A motor behind a robot's elbow turns a bevel gear near the wrist through a long thin shaft; please design the shaft, 200 a year. From its rear end, a rigid coupling with a 12 mm bore and a flat holds the first 18 mm. A bush, a PTFE liner in a rubber sleeve, steadies it from 378 to 398, and two needle bearings of 12 mm bore, without inner rings, run on it from 743 to 753 and from 783 to 793.

The gear, bore 12 with a flat 1 mm deep, presses on with its back at 797 and covers the shaft's last 17 mm. Its 20 teeth of module 2 bear at a mean radius of 16.9, at 816. Between coupling and gear the shaft runs inside another shaft, a steel tube 28 outside and 15 inside with 667 between its own bearings, which carries the bush and the needle bearings. The torque reaches 12 N·m and the speed 3,005 rpm.

The needles roll straight on the shaft, so it has to be hard, round and smooth where they run. Hardened and ground 12 mm shafting comes that way. I keep one diameter from end to end, cut it to 813.6 mm, chamfer both ends and mill two flats; no diameter is turned or ground here.

The shaft goes in from the rear, so a sharp gear end would score the bush and the needles, and the gear would not start cleanly on its press fit. A sharp rear end would catch in the coupling's close bore. So each end has a ground chamfer of 0.6 mm × 45°, which brings its tip down to 10.8 mm.

The flats are 1 mm deep, 18 long at the coupling and 17 at the gear. Counting only the 11 mm left there as a full round, 12 N·m makes 16 × 12,000/(π × 11³) = 46 MPa, which is low for this steel. Bending is more. The gear's teeth push with 12,000/16.9 = 710 N, 28 mm beyond the middle of the last needle bearing, and there the full 12 mm sees 32 × 710 × 28/(π × 12³) = 117 MPa. With 35 MPa of twist that makes √(117² + 3 × 35²) = 132 MPa, still low.

Whirling is the real limit for a thin shaft. Its longest free length is the 360 mm from coupling to bush, and there it would whirl at about 11,000 rpm on rigid supports. But the bush sits at the middle of the tube, which bends too. The tube's stiffness there is 48 × 206,000 × 27,700/667³ = 923 N/mm, and it swings about 1.1 kg of its own and 0.4 kg of this shaft. That gives √(923,000/1.5) = 784 rad/s: the pair whirls at about 7,500 rpm, still 2.5 times running speed.

The part in CadQuery (millimetres):

```python
"""Inner shaft. It lies along z, with its rear end at z = -197.62 and its gear end at z = 616."""

import cadquery as cq

FOREARM_L = 820
LARGE_PLAY = 0.12
LEAD_IN = 0.6
CROSS_6_X = -185
MITRE_FRONT = 19
MITRE_BACK = 36
FLAT = 1


def chamfered_bar(d, z0, z1):
    """A round bar with a ground lead-in at both ends."""
    return (
        cq.Workplane("XY", origin=(0, 0, z0))
        .circle(d / 2)
        .extrude(z1 - z0)
        .faces("<Z or >Z")
        .edges()
        .chamfer(LEAD_IN)
    )


def flat_on(d, z0, z1):
    """The flat on a shaft's end, which drives a hub; it looks along x."""
    return cq.Workplane("XY", origin=(d / 2 - FLAT, 0, z0)).box(
        FLAT + 0.5, d + 12, z1 - z0, centered=(False, True, False)
    )


MITRE_6_X = FOREARM_L + CROSS_6_X
PULLEY_5_X = -178
COUPLING_L = 42
THRUST_WASHER_T = 1.5
COUPLING_X = PULLEY_5_X - THRUST_WASHER_T - LARGE_PLAY - COUPLING_L
INNER_SHAFT = (12, COUPLING_X + 24, MITRE_6_X - MITRE_FRONT)

shaft = (
    chamfered_bar(*INNER_SHAFT)
    .cut(flat_on(12, COUPLING_X + 18, COUPLING_X + COUPLING_L))
    .cut(flat_on(12, MITRE_6_X - MITRE_BACK, MITRE_6_X - MITRE_FRONT + 6))
)

result = shaft
```
